A swept fin on a drone's right boom needs its rudder. Distances are along the hinge line from its upper end.

- The hinge line is 218 mm long. It leans back 40° from upright as it rises.
- The fin's opening has level edges at both ends of that line, 168 mm apart in height. Ahead, it is hollowed to 3.6 mm radius about the hinge line.
- Three fixed lugs, 8 mm wide and 5.6 mm across, stand at 25, 85 and 198 mm. Each carries a 2 mm pin, 20 mm long.
- The rudder is hung on these pins from the fin's outboard side, and stays there.
- A 1.5 mm thick horn is bonded in at 114 mm, from the inboard face. Its tab reaches from 4.5 to 17 mm behind the hinge.
- Travel: 25° each way. Area behind the hinge: at least 65 cm². The servo can put 49 N on the horn, 15 mm from the hinge.
- Outdoors; 20 a year.

How it is hung shapes the nose. The rudder comes in sideways, so the pins cannot enter from straight ahead. Their slots open 60° towards the inboard side, and the pins are potted in them once the rudder hangs. The slots are 2.3 mm wide.

The nose has a 3 mm radius, 0.6 mm clear of the fin. A chord of 36 mm behind the hinge gives about 77 cm². At 6 mm thick, tapering to 1 mm, there is little to gain from hollowing it. I leave it solid, which also gives pins and horn solid nylon to bond in. It weighs about 30 g in sintered PA12.

The notch at the upper lug has 0.3 mm a side and locates the rudder along its hinge. The other two have 1 mm. The level ends stand 1.5 mm clear of the fin. A low bead runs along each face.

The model, in CadQuery:

```python
"""Right rudder."""

import math
import cadquery as cq

BOOM_X = 430
TRAILING = 1  # thickness of trailing edges
SEAT = 0.15
PLAY = 0.3
HINGE_PIN = (2, 20)
KNUCKLE_R, KNUCKLE_W = 2.8, 8
RUDDER_SLOT = 60  # a rudder's pin slots open so far inboard from straight ahead, for it goes in from the side
HINGE_GAP = 0.6
END_GAP = 1
RUDDER_HINGE, RUDDER_CHORD = ((-1104, 320), (-1243, 488)), 36  # y and z of its ends
RUDDER_BEAD = (11, 2.4, 0.6)  # along each face: its place behind the hinge line, width, height
RUDDER_NOSE = 3
HORN_T = 1.5
HORN_TAB = (-17, -4.5)
RIGHT = cq.Vector(1, 0, 0)

low, high = (cq.Vector(BOOM_X, y, z) for y, z in RUDDER_HINGE)
length = (high - low).Length
RUDDER = cq.Plane(origin=high, xDir=low - high, normal=RIGHT)
RUDDER_ENDS = (-RUDDER_CHORD, length + RUDDER_CHORD)
RUDDER_KNUCKLES = (25, 85, length - 20)
RUDDER_LINK = cq.Location((114, 0, 0), (-2, 0, 0))  # on the hinge line


def block(x0, x1, y0, y1, z0, z1, at=cq.Location()):
    box = cq.Workplane("XY", origin=(x0, y0, z0)).box(x1 - x0, y1 - y0, z1 - z0, centered=False)
    return cq.Workplane(obj=box.val().moved(at))


def flap_body(r, y):
    """A straight body along the hinge line, from the nose radius and the trailing edge."""
    lean = math.atan2(r - TRAILING / 2, -y)
    upper, lower = ((-r * math.sin(lean), side * r * math.cos(lean)) for side in (1, -1))
    return (
        cq.Workplane("YZ", origin=(RUDDER_ENDS[0], 0, 0))
        .moveTo(*upper)
        .threePointArc((r, 0), lower)
        .lineTo(y, -TRAILING / 2)
        .lineTo(y, TRAILING / 2)
        .close()
        .extrude(RUDDER_ENDS[1] - RUDDER_ENDS[0])
    )


def beads():
    behind, wide, high = RUDDER_BEAD
    half = RUDDER_NOSE - (RUDDER_NOSE - TRAILING / 2) * behind / RUDDER_CHORD + high
    return (
        cq.Workplane("YZ", origin=(RUDDER_ENDS[0], 0, 0))
        .center(-behind, 0)
        .slot2D(2 * half, wide, 90)
        .extrude(RUDDER_ENDS[1] - RUDDER_ENDS[0])
    )


def notch(k, x):
    """The first knuckle locates the control surface along its hinge line, and the others have room."""
    half = KNUCKLE_W / 2 + (END_GAP if k else PLAY)
    return block(x - half, x + half, -KNUCKLE_R - HINGE_GAP, 10, -10, 10)


def pin_slot(x, turn=0):
    """An open seat in a control surface's nose, in which a hinge pin is potted."""
    d, pin_length = HINGE_PIN
    wide = d + 2 * SEAT
    angle = math.radians(-turn)
    return (
        cq.Workplane("YZ", origin=(x, 0, 0))
        .center(5 * math.cos(angle), 5 * math.sin(angle))
        .slot2D(10 + wide, wide, -turn)
        .extrude(pin_length / 2 + PLAY, both=True)
    )


def horn_slot():
    return block(-HORN_T / 2 - SEAT, HORN_T / 2 + SEAT, HORN_TAB[0] - SEAT, HORN_TAB[1] + SEAT, -12, 0.5, RUDDER_LINK)


def rudder_band(gap):
    """What lies between the rudder's two level ends."""
    return block(BOOM_X - 30, BOOM_X + 30, -1400, -1000, RUDDER_HINGE[0][1] + gap, RUDDER_HINGE[1][1] - gap,
                 RUDDER.location.inverse)


def make_right_rudder():
    flap = flap_body(RUDDER_NOSE, -RUDDER_CHORD).union(beads()).intersect(rudder_band(1.5))
    for x in RUDDER_KNUCKLES:
        flap = flap.cut(pin_slot(x, RUDDER_SLOT))
    flap = flap.cut(horn_slot())
    for k, x in enumerate(RUDDER_KNUCKLES):
        flap = flap.cut(notch(k, x))
    return flap


result = make_right_rudder()
```
